- **Job:** the front and main frame of a 1U rack power strip. It carries the outlets, inlet and rack brackets.
- **Datum:** centre of the front face; x along, y up, depths backwards.
- **Outside:** 447 x 44 mm, flush with a rear tray that begins 34 mm deep. The tray's inside is 444 x 41 mm.
- **Tray screws:** M3 x 5 countersunk through 1.5 mm of tray wall, 41 mm deep; at x = -109 and 73 above and below, and y = ±13 in each end.
- **Four outlet blocks:** centres x = -120, -24, 72, 168. Openings 73.2 x 33.1 mm, left corners chamfered 7 mm, right corners radius 2.
- **Inlet:** opening 25 x 33 mm, radius 3, at x = -192.5.
- **Snap-in fittings:** need a coated panel of 1.5 to 1.7 mm.
- **Brackets:** M3 threads at x = ±217, y = ±11 in front, and at y = ±13, 14 mm deep in the ends.
- **Earth stud:** M4 x 16 with an 8 mm flange, bought, welded to the panel's inside at x = -168, y = 0.
- **Liner:** its edges lie 46.5 mm deep against the tray's long walls and must be kept from coming forward.
- **Load:** 150 N push or pull on one block.
- **Number:** 20,000 a year.

The snap-in fittings decide the sheet: 1.5 mm DC01 steel, zinc plated and powder coated, stays within their 1.5 to 1.7 mm.

The tray has to slide on and finish flush. All four walls therefore step in by 1.85 mm, one sheet plus 0.35 mm of play, and run on as 12 mm lips to a depth of 46 mm. That puts their edges 0.5 mm in front of the liner, which cannot come forward past them.

The play is that of bare metal. Zinc and powder add about 0.08 mm to a face, so coated lips in a coated tray keep 0.19 mm and need no masking. A play of 0.2 mm would leave only 0.04 mm, too little for folded walls. Even bare, the play is less than the 0.5 mm thickness of the liner's film, so the film cannot slip in between lip and tray.

A 1.5 mm sheet holds only three turns of M3 thread. Each hole is drawn into a collar 1.3 mm high, which gives 2.8 mm, or more than five turns. An M3 x 5 screw passes through it by 0.35 mm.

A progressive die pierces the windows, draws and taps the collars and forms the steps. The walls are then folded on a brake, because the inward lips would lock on a die's punch. The corners stay open by 0.3 mm, so the walls fold freely and need no welding.

The earth stud is welded on before the zinc and the powder. Its thread and flange are masked from the powder, so that the earth lug makes contact with metal. The model still lacks the stud and its masking.

The part in CadQuery (millimetres):

```python
"""Front shell."""

from math import radians, tan
import cadquery as cq

LENGTH = 447
HEIGHT = 44
SHEET, BEND_R = 1.5, 0.75
FOLD = SHEET + BEND_R  # outside radius of a fold
CORNER_GAP = 0.3  # open corners between the walls
SEAM = 34  # from the front to the rear shell's edge
LIP, LIP_PLAY, STEP_ANGLE = 12, 0.35, 35  # the front shell steps in under the rear shell; zinc and powder take 0.16 of the play
STEP = SHEET + LIP_PLAY
STEP_EASE = (BEND_R + SHEET / 2) * tan(radians(STEP_ANGLE / 2))
STEP_START = SEAM - STEP / tan(radians(STEP_ANGLE)) - 2 * STEP_EASE
SCREW_DEPTH = 41  # case screws, from the front
TOP_SCREWS = (-109, 73)  # the same two underneath
END_HOLES = (-13, 13)  # heights of the case screws and bracket holes in an end; the inlet end is alike
SIDE_HOLE_DEPTH = 14  # M3 for a rack bracket on the end
FRONT_HOLES = [(x, y) for x in (-217, 217) for y in (-11, 11)]  # M3 for a rack bracket on the front
COLLAR = 1.3  # drawn and tapped, 2.8 of thread; its wall thins to about 0.6 but stands at full size
SCREW = 3
BLOCK_PITCH, OUTLET_PITCH = 96, 24
BLOCKS = [-120 + BLOCK_PITCH * i for i in range(4)]
GROOVE = (21.4, 29.6, 6.8, 3)
KEY_R = 2  # blends the keying chamfers
WALL = 1.5
BODY_W, BODY_H = 2 * OUTLET_PITCH + GROOVE[0] + 2 * WALL, GROOVE[1] + 2 * WALL
WINDOW = (BODY_W + 0.8, BODY_H + 0.5, 7, 2)  # keyed like the outlets, so that a block goes in one way up only
INLET_X = -192.5
INLET_WINDOW = (25, 33, 3)
DOWN = cq.Vector(0, 0, -1)


def wall_edges(depth, lips):
    """The side edge of a long wall and of an end wall as (half length, depth); the end walls stand between the long ones."""
    x, y = LENGTH / 2, HEIGHT / 2 - SHEET - CORNER_GAP
    end_fold = y - STEP if lips else HEIGHT / 2 - FOLD  # no longer than a punch that passes between the lips
    edges = []
    for fold, wall, lip in ((x - FOLD, x, x - FOLD), (end_fold, y, y - STEP)):
        rim = [(wall, STEP_START), (lip, STEP_START), (lip, depth)] if lips else [(wall, depth)]
        edges.append([(fold, 0), (fold, FOLD), (wall, FOLD), *rim])
    return edges


def walls(plane, side_plane, across, edge, lips):
    """The panel with two opposite walls, which may step in to form lips."""
    mid = across / 2 - SHEET / 2
    end = edge[-1][1] + 2 * FOLD  # closed beyond the rim, then trimmed to the side edge
    rim = [(mid, STEP_START + STEP_EASE), (mid - STEP, SEAM - STEP_EASE), (mid - STEP, end)] if lips else [(mid, end)]
    side = [(mid, SHEET / 2), *rim]
    middle = cq.Wire.makePolygon([(-u, -z) for u, z in side[::-1]] + [(u, -z) for u, z in side], close=True)
    middle = middle.fillet2D(BEND_R + SHEET / 2, middle.Vertices())
    section = (
        cq.Sketch()
        .face(middle.offset2D(SHEET / 2)[0])
        .face(middle.offset2D(-SHEET / 2)[0], mode="s")
    )
    outline = (
        cq.Workplane(side_plane)
        .polyline([(-u, -z) for u, z in edge] + [(u, -z) for u, z in edge[::-1]])
        .close()
        .extrude(across, both=True)
    )
    return cq.Workplane(plane).placeSketch(section).extrude(LENGTH, both=True).intersect(outline)


def tray(depth, lips=False):
    long_edge, end_edge = wall_edges(depth, lips)
    return walls("YZ", "XZ", HEIGHT, long_edge, lips).union(walls("XZ", "YZ", LENGTH, end_edge, lips))


def on_long_walls(z, inset=0):
    """Places of the case screws above and below, z pointing out of the case."""
    return [cq.Location((x, s * (HEIGHT / 2 - inset), z), (-90 * s, 0, 0)) for s in (1, -1) for x in TOP_SCREWS]


def on_end_walls(z, inset=0):
    return [cq.Location((s * (LENGTH / 2 - inset), y, z), (0, 90 * s, 0)) for s in (1, -1) for y in END_HOLES]


def keyed(width, height, key, radius):
    """Cutter for an outlet block's opening: chamfered on the left, rounded on the right."""
    return (
        cq.Workplane("XY")
        .rect(width, height)
        .extrude(-SHEET)
        .edges("|Z and <X")
        .chamfer(key)
        .edges("|Z")
        .edges("not >X")
        .fillet(KEY_R)
        .edges("|Z and >X")
        .fillet(radius)
    )


tapped = (
    on_long_walls(-SCREW_DEPTH, STEP)
    + on_end_walls(-SCREW_DEPTH, STEP)
    + on_end_walls(-SIDE_HOLE_DEPTH)
    + [cq.Location((x, y, 0)) for x, y in FRONT_HOLES]
)

shell = tray(SEAM + LIP, lips=True)

window = keyed(*WINDOW)
for x in BLOCKS:
    shell = shell.cut(window.translate((x, 0, 0)))

inlet_w, inlet_h, inlet_r = INLET_WINDOW
inlet = cq.Workplane("XY", origin=(INLET_X, 0, 0)).rect(inlet_w, inlet_h).extrude(-SHEET).edges("|Z").fillet(inlet_r)
shell = shell.cut(inlet)

places = cq.Workplane("XY").pushPoints(tapped)
collars = places.cylinder(SHEET + COLLAR, (SCREW + SHEET) / 2, direct=DOWN, centered=(True, True, False), combine=False)
bores = places.cylinder(SHEET + COLLAR, SCREW / 2, direct=DOWN, centered=(True, True, False), combine=False)
shell = shell.union(collars).cut(bores)

result = shell
```
